A drone's frame has two upright side plates with their inner faces 207 mm apart, and this post ties them together at five places, through 5.5 mm holes in the plates. Measured from the post's middle, a battery tray lies on it or a belly cover hangs under it at 45 mm to each side, both with 4.5 mm holes, and at 62 mm to each side M4 screws pass up through it into nuts on a circuit board. In a hard landing the battery presses down with 80 N at each of the 45 mm places; one part must serve all five positions, 1,000 a year.

Everything that bolts to this post wants a flat, and the two ends want a thread, so I saw it from 10 mm hexagon bar, 207 mm long. Round bar would need flats milled for the tray. Each end is tapped M5, 15 mm deep. At 45 mm from the middle the holes are tapped M4 right through, so a screw can come from above or below; at 62 mm they are 4.5 mm clearance holes.

The worst section is at the M4 holes. The moment there is 80 N x 58.5 mm = 4.7 N m, and the hexagon less its hole has about 54 mm3, which gives 87 MPa. 6061-T6 bears that easily. Since every post has all the holes, there is one part to stock and no wrong one to fit. It is only tumbled, as it sits inside the skin.

CAD program (build123d, mm):

```python
"""Frame post."""

from functools import cache
from build123d import *

PITCH = {3: 0.5, 4: 0.7, 5: 0.8, 6: 1}
CLEAR = {3: 3.4, 4: 4.5, 5: 5.5, 6: 6.6}
PLATE_X = 103.5
POST_AF, POST_THREAD, POST_HOLE_X = 10, 15, (-62, -45, 45, 62)
DOWN = (Align.CENTER, Align.CENTER, Align.MAX)
CUT = Mode.SUBTRACT


def facing(point, way):
    """A place whose z axis points that way."""
    return Location(Plane(point, z_dir=way))


def bore(d, depth):
    """A flat-bottomed hole, down from the current places."""
    Cylinder(d / 2, depth, align=DOWN, mode=CUT)


def tapped(d, depth):
    """A blind metric thread, drilled three pitches deeper."""
    bore(d, depth)
    bore(d - PITCH[d], depth + 3 * PITCH[d])


@cache
def make_frame_post():
    with BuildPart() as post:
        with BuildSketch(Plane.YZ):
            RegularPolygon(POST_AF / 2, 6, major_radius=False)
        extrude(amount=PLATE_X, both=True)
        with Locations(*[facing((side * PLATE_X, 0, 0), (side, 0, 0)) for side in (-1, 1)]):
            tapped(5, POST_THREAD)
        for places, d in ((POST_HOLE_X[1:3], 4), (POST_HOLE_X[::3], CLEAR[4])):
            with Locations(*[(x, 0) for x in places]):
                Hole(d / 2)
    return post.part


result = make_frame_post()
```
